Centre the rear rotor bearing of a joint motor (air gap 0.3) and carry its drive board. Depth 0 is the housing's rear seat; plus is rearward.

- Housing: bore 57, 2.8 deep; four M1.6 threads on a 53.6 circle from 33.75°; a 2.5 pin at radius 25.3, 260°, 1.2 proud.
- Bearing: 18 across, -4.2 to -0.2, then a 0.6 wave washer, 15 N. The rotor round it has a 28.2 bore.
- Stator (50 across) and rotor end at 1.4; coil heads, 37 to 46 across, at 3.6, then 0.45 air and 0.25 film.
- Encoder disc: 25 across, 3.3 to 5.1, on a 14.8 hub.
- Board: front at 6.8; M1.6 screws on a 42.6 circle from 45°. Its socket, 14 long, is pushed at radius 18, 270°. Link capacitors stand on its front, round the phase leads.
- Phase leads at radius 19.8, 0°, 90°, 180°; thermistor leads at 19.6, 236°.
- A cover with a 48.4 bore slips on behind 2.9.

1,500 yearly.

The air gap depends on this plate, so its 56.95 pilot and 18 mm bearing bore are turned in one chucking, from 7075-T6. The hub is 20.4 outside and reaches into the rotor; the bore's step at 0.4 backs the wave washer.

The front is recessed in steps: 0.4 clear of the stator, 0.7 of the rotor, and down to 4.3 over the coils and film. A 1.0 web remains there. A 26.4 dish from the back takes the encoder disc.

Three windows let the phase leads through and make room for the link capacitors, between spokes 5 wide. The quarter under the socket keeps its web, with one 3.2 hole for the thermistor's leads. Four threaded bosses, 1.5 high, carry the board, and two plain ones at 246° and 294° back it where the plug is pushed.

A notch 2.7 wide fits over the housing's pin, so the leads meet their holes. Four countersunk M1.6 screws hold the plate. The 48.25 spigot centres the cover and leaves a wall of 0.8 round the coils. It is anodised.

The part in FreeCAD (millimetres):

```python
"""Rear plate."""

import math
import FreeCAD as App
import Part
from FreeCAD import Vector

OD = 60
EDGE, LEAD = 0.15, 0.3  # broken edge, lead-in chamfer
MAIN_B = 5
ROTOR_BRG_OD = 18
ROTOR_BRG_B = 4
WAVE_H = 0.6
LIP_T = 0.8
KEY_D = 2.5
STATOR_KEY_R = 25.3
STATOR_KEY_ANGLE = 260
KEY_NOTCH = (2.7, 1.5)
PLANET2_B = 7
PIN1_L = 8
WASHER_T = 0.2
PLANET_PLAY = 0.2
RUN_GAP = 0.3  # between parts that turn past each other
SMALL_D, SMALL_HOLE = 1.6, 1.8  # the M1.6 screws of the drive board and of this plate
CARRIER2_AT = LIP_T + MAIN_B
CARRIER2_PLATE = 1.2
CARRIER2_POST = PLANET2_B + 2 * WASHER_T + PLANET_PLAY
CARRIER2_L = CARRIER2_POST + CARRIER2_PLATE
CARRIER1_AT = CARRIER2_AT + CARRIER2_L + RUN_GAP
CARRIER1_T = 2.4
CAGE_AT = CARRIER1_AT + CARRIER1_T
CAGE_L = PIN1_L - CARRIER1_T
PARTITION_WEB = 0.9
PARTITION_CONE_H = 0.7
HUB_D, HUB_HOLE_D = 20.4, 15.4
FRONT_BRG_AT = CAGE_AT + CAGE_L + RUN_GAP + PARTITION_WEB
STACK_L = 25
COIL_HEAD = (1.9, 2.2)
COIL_AIR = 1  # ahead of the front coil heads
STACK_AT = FRONT_BRG_AT - PARTITION_CONE_H + COIL_AIR + COIL_HEAD[1]
LEAD_ANGLES = (0, 90, 180)
NTC_R = 19.6
NTC_ANGLE = 236
INSULATOR_T = 0.25
INSULATOR_AIR = 0.45
REAR_TEETH = 16
REAR_SEAT_D = 57
REAR_SEAT_AT = 50.2
REAR_PCD = 53.6
REAR_SCREWS = 4
REAR_SINK = 3
REAR_SCREW_ANGLE = 45 - 180 / REAR_TEETH
REAR_BRG_AT = 46
PLATE_FLANGE_T, PLATE_WALL_D, PLATE_STATOR_D, PLATE_COIL_D = 2.7, 48.4, 50.4, 46.6
PLATE_COIL_CORNER = 1.5  # keeps a wall behind the countersinks
PLATE_DISH_D, PLATE_DISH_BORE, DISH_T, WEB_T = 28.4, 26.4, 0.8, 1
PLATE_PILOT_D, PLATE_SPIGOT_D = REAR_SEAT_D - 0.05, PLATE_WALL_D - 0.15  # in the housing, in the cover
STACK_GAP, ROTOR_GAP = 0.4, 0.7  # under a knock the wave washer goes solid after 0.35, and stops the rotor
STACK_END = STACK_AT + STACK_L - REAR_SEAT_AT
PLATE_RECESS, PLATE_DISH, PLATE_WEB = STACK_END + STACK_GAP, STACK_END + ROTOR_GAP, STACK_END + COIL_HEAD[1] + INSULATOR_AIR + INSULATOR_T
SPOKE_W, WINDOW_D, WINDOW_CORNER, NTC_WINDOW_D = 5, (29, 44), 1.7, 3.2
BOSS_D, BOSS_PCD, BOSSES = 4, 42.6, 4
BOSS_ANGLE = 180 / BOSSES
PROP_ANGLES = (246, 294)  # two more bosses back the board under the ends of the socket
DRIVE_AT = 57

Z = Vector(0, 0, 1)


def polar(r, angle, z=0):
    return Vector(r * math.cos(math.radians(angle)), r * math.sin(math.radians(angle)), z)


def around(count, first=0):
    return [first + 360 * k / count for k in range(count)]


def broken(*corners):
    """A half section as (radius, z) points, from corners (diameter, z) or (diameter, z, chamfer)."""
    spots, points = [(c[0] / 2, c[1]) for c in corners], []
    for k, (corner, spot) in enumerate(zip(corners, spots)):
        if len(corner) == 2:
            points.append(spot)
            continue
        for other in (spots[k - 1], spots[(k + 1) % len(spots)]):
            share = corner[2] / math.dist(spot, other)
            points.append((spot[0] + (other[0] - spot[0]) * share, spot[1] + (other[1] - spot[1]) * share))
    return points


def section(points):
    """The face that a turned piece is revolved from."""
    corners = [Vector(r, 0, z) for r, z in points]
    return Part.Face(Part.makePolygon(corners + corners[:1]))


def ring(inner, outer, height):
    return Part.makeCylinder(outer / 2, height).cut(Part.makeCylinder(inner / 2, height))


def stator_key_seat(width):
    """A round-ended seat in a bore's wall, for the stator's key pin."""
    r, start, end = width / 2, STATOR_KEY_R - KEY_D, STATOR_KEY_R
    a, b, c, d = Vector(start, -r, 0), Vector(end, -r, 0), Vector(end, r, 0), Vector(start, r, 0)
    face = Part.Face(Part.Wire([
        Part.LineSegment(a, b).toShape(),
        Part.Arc(b, Vector(end + r, 0, 0), c).toShape(),
        Part.LineSegment(c, d).toShape(),
        Part.Arc(d, Vector(start - r, 0, 0), a).toShape(),
    ]))
    return face.rotated(Vector(), Z, STATOR_KEY_ANGLE)


PLATE_HUB, PLATE_BACK, PLATE_BOSS = REAR_BRG_AT - REAR_SEAT_AT, PLATE_WEB + WEB_T, DRIVE_AT - REAR_SEAT_AT
SPRING_SEAT, DISH_FLOOR = PLATE_HUB + ROTOR_BRG_B + WAVE_H, PLATE_DISH + DISH_T
REAR_PLATE = broken((ROTOR_BRG_OD, PLATE_HUB, LEAD), (HUB_D, PLATE_HUB, EDGE), (HUB_D, 0), (PLATE_PILOT_D, 0, LEAD), (PLATE_PILOT_D, PLATE_FLANGE_T, EDGE),
                    (PLATE_SPIGOT_D, PLATE_FLANGE_T), (PLATE_SPIGOT_D, PLATE_BACK, LEAD), (PLATE_DISH_BORE, PLATE_BACK),
                    (PLATE_DISH_BORE, DISH_FLOOR), (HUB_HOLE_D, DISH_FLOOR), (HUB_HOLE_D, SPRING_SEAT), (ROTOR_BRG_OD, SPRING_SEAT))
PLATE_RECESSES = [(HUB_D, PLATE_STATOR_D, PLATE_RECESS), (HUB_D, PLATE_COIL_D, PLATE_DISH), (PLATE_DISH_D, PLATE_COIL_D, PLATE_WEB)]  # for stack, rotor and coil heads
SINK_H = PLATE_BACK - PLATE_FLANGE_T + REAR_SINK / 2 + 0.1


def windows():
    """Three windows between the spokes, for the phase leads and the link capacitors; the web under the socket is whole."""
    quadrant = Part.makeBox(OD, OD, PLATE_BACK, Vector(SPOKE_W / 2, SPOKE_W / 2, 0))
    window = ring(*WINDOW_D, PLATE_BACK).common(quadrant)
    corners = [e for e in window.Edges if e.BoundBox.ZLength > PLATE_BACK / 2]
    window = window.makeFillet(WINDOW_CORNER, corners)
    return [window.rotated(Vector(), Z, a - BOSS_ANGLE) for a in LEAD_ANGLES]


def hole(diameter, r, angle):
    """A cutter right through the plate."""
    return Part.makeCylinder(diameter / 2, OD, polar(r, angle, PLATE_HUB - 1))


plate = section(REAR_PLATE).revolve(Vector(), Z, 360)
for inner, outer, depth in PLATE_RECESSES:
    plate = plate.cut(ring(inner, outer, depth))
plate = plate.removeSplitter()
web_edges = [e for e in plate.Edges if isinstance(e.Curve, Part.Circle) and abs(e.CenterOfMass.z - PLATE_WEB) < 0.1]
plate = plate.makeFillet(PLATE_COIL_CORNER, [max(web_edges, key=lambda e: e.Curve.Radius)])
for window in windows():
    plate = plate.cut(window)
plate = plate.cut(stator_key_seat(KEY_NOTCH[0]).extrude(Vector(0, 0, KEY_NOTCH[1])))
plate = plate.cut(hole(NTC_WINDOW_D, NTC_R, NTC_ANGLE))

# bosses under the drive board
plate = plate.multiFuse([Part.makeCylinder(BOSS_D / 2, PLATE_BOSS - PLATE_BACK, polar(BOSS_PCD / 2, a, PLATE_BACK))
                         for a in (*around(BOSSES, BOSS_ANGLE), *PROP_ANGLES)]).removeSplitter()
for a in around(BOSSES, BOSS_ANGLE):
    plate = plate.cut(hole(SMALL_D, BOSS_PCD / 2, a))
for a in around(REAR_SCREWS, REAR_SCREW_ANGLE):
    plate = plate.cut(hole(SMALL_HOLE, REAR_PCD / 2, a))
    # the countersink runs on up through the spigot's edge
    plate = plate.cut(Part.makeCone(0, SINK_H, SINK_H, polar(REAR_PCD / 2, a, PLATE_FLANGE_T - REAR_SINK / 2)))

result = plate.removeSplitter()
Part.show(result)
```
